On a folding drone propeller, a lid has to keep two blades on their pivots without gripping them. Its datum is the hub's top: a central land of 21 x 9 mm and two 5.95 mm pivots, 20 mm either side of the axis, all at one level and each pivot threaded M3. The blades' roots are 15 mm across, and their 11 mm bush flanges end 0.1 mm below that level. Two screws with 5.5 mm heads, 6 mm from the axis on a line square to the pivots, fix the hub to the motor; they must come out with the lid in place. Each blade lifts 6 N, at up to 4,700 rpm. Nothing limits the room above. Make 400 a year.

Because land and pivots are level, the lid can be a plain flat plate. It is laser-cut from 1.2 mm 6061 sheet, tumbled and anodised, with no machining.

Its ends are 16 mm round, so they cover the bush flanges and the whole blade roots. Straight tangents join them to a 22 mm middle. A 3.4 mm hole over each pivot takes an M3 bolt, which clamps the plate on metal and leaves the blades their 0.1 mm of play.

Two more holes, 6.2 mm across, lie over the hub's screws. Their 5.5 mm heads pass through, so the propeller leaves the motor as one balanced unit and the blade bolts stay untouched.

The model, in CadQuery:

```python
"""Propeller clamp plate."""

import math
import cadquery as cq

M3_CLEAR = 3.4
PROP_SCREW_Y = 6
PIVOT_R = 20
HUB_END_D = 16
HUB_D = 22
CAP_T = 1.2
KEY_HOLE = 6.2
PROP_HOLES = [(0, -PROP_SCREW_Y), (0, PROP_SCREW_Y)]
PIVOT_HOLES = [(-PIVOT_R, 0), (PIVOT_R, 0)]


def hub_outline(end_d):
    """Two round ends, joined by tangents to the round middle."""
    lean = math.asin((HUB_D - end_d) / 2 / PIVOT_R)
    middle = (HUB_D / 2 * math.sin(lean), HUB_D / 2 * math.cos(lean))
    end = (PIVOT_R + end_d / 2 * math.sin(lean), end_d / 2 * math.cos(lean))
    return (
        cq.Workplane("XY")
        .moveTo(-middle[0], middle[1])
        .threePointArc((0, HUB_D / 2), (middle[0], middle[1]))
        .lineTo(end[0], end[1])
        .threePointArc((PIVOT_R + end_d / 2, 0), (end[0], -end[1]))
        .lineTo(middle[0], -middle[1])
        .threePointArc((0, -HUB_D / 2), (-middle[0], -middle[1]))
        .lineTo(-end[0], -end[1])
        .threePointArc((-PIVOT_R - end_d / 2, 0), (-end[0], end[1]))
        .close()
    )


plate = hub_outline(HUB_END_D).extrude(CAP_T)
pivot_holes = cq.Workplane("XY").pushPoints(PIVOT_HOLES).circle(M3_CLEAR / 2).extrude(CAP_T)
# the hub screws pass, so that the propeller comes off whole
prop_holes = cq.Workplane("XY").pushPoints(PROP_HOLES).circle(KEY_HOLE / 2).extrude(CAP_T)

result = plate.cut(pivot_holes).cut(prop_holes)
```
